- Metal base under a plastic food tray on a delivery robot. It takes 10 kg of dishes, perhaps all near one side, to two ledges.
- Datum: tray centre, x across, y along, mm.
- Ledges at both y ends, each 130 wide, from y ±157 outward, with M4 threads at (±45, ±167).
- The tray's rim surrounds it: 425 x 399 inside, about 53 corner radius. Twelve 2.9 mm screws go up into the tray at (±175, ±152), (±175, ±50) and (±55, ±50).
- A lens, 206 long, stands inside the rim at each x side and reaches in to x ±210.7.
- A snap-in connector, 14 x 8, at (0, −180) meets pins on the ledge.
- The highest tray is about 1 m up, so mass counts against tipping.
- 6,000 a year, four in each robot. Spills and wet wiping.

The sides overhang the ledges by about 147 mm, so bending across x 65 decides. With all 100 N at x 200 the moment is 100 x 135 = 13,500 N mm. Over 398 mm of 3 mm sheet that is about 23 MPa on average. If only the 42 mm on each ledge carried it, it would be 13,500 / (84 x 3² / 6) = 107 MPa, which 5052-H32 still bears.

Stiffness and mass choose the metal. In 3 mm aluminium the plate weighs about 1.3 kg. Steel of 2 mm would be slightly less stiff and weigh 2.6 kg, and four of them would put 5 kg more up on the tower.

A flat blank is enough, because the tray's ribs stand on it and its rim hides the edge. Laser cutting makes outline and holes in one go. Each x side is cut back 1.5 mm over 210 mm to clear the lens.

The four M4 holes are short slots, 5.5 x 6 mm, which take up tolerance between the two ledges. The twelve tray holes are 3.4 mm. Powder coat keeps food acids off the metal.

The part in CadQuery (millimetres):

```python
"""Tray carrier."""

import cadquery as cq

LEFT = 1
RIGHT = -1
SIDES = (LEFT, RIGHT)
TRAY_W = 430
TRAY_L = 404
TRAY_R = 56
TRAY_WALL = 2.5
LENS = ((100, 0), (86, 8.5, 30), (52, 11.5, 120))
CARRIER_T = 3
LINK_Y = -180
LINK = (14, 8, 1)


def grid(dx, dy, x=0, y=0):
    return [(x + i * dx / 2, y + j * dy / 2) for j in (-1, 1) for i in (1, -1)]


def pairs(*points):
    return [(s * x, *rest) for x, *rest in points for s in SIDES]


def rounded_plates(points, width, length, radius):
    return (
        cq.Workplane("XY")
        .pushPoints(points)
        .rect(width, length)
        .extrude(CARRIER_T)
        .edges("|Z")
        .fillet(radius)
    )


TRAY_MOUNTS = grid(90, TRAY_L - 70)
TRAY_BOSSES = [*grid(350, 304), *grid(350, 100), *grid(110, 100)]
LENS_BACK = TRAY_W / 2 - TRAY_WALL - 1.8

inset = TRAY_WALL + 0.6
carrier = (
    rounded_plates([(0, 0)], TRAY_W - 2 * inset, TRAY_L - 2 * inset, TRAY_R - inset)
    .cut(rounded_plates(pairs((LENS_BACK + 9.7, 0)), 20, 2 * LENS[0][0] + 10, 1))
    .cut(rounded_plates([(0, LINK_Y)], *LINK))
    .pushPoints(TRAY_MOUNTS)
    .slot2D(6, 5.5, 90)
    .cutBlind(CARRIER_T)
    .pushPoints(TRAY_BOSSES)
    .circle(1.7)
    .cutBlind(CARRIER_T)
)

result = carrier
```
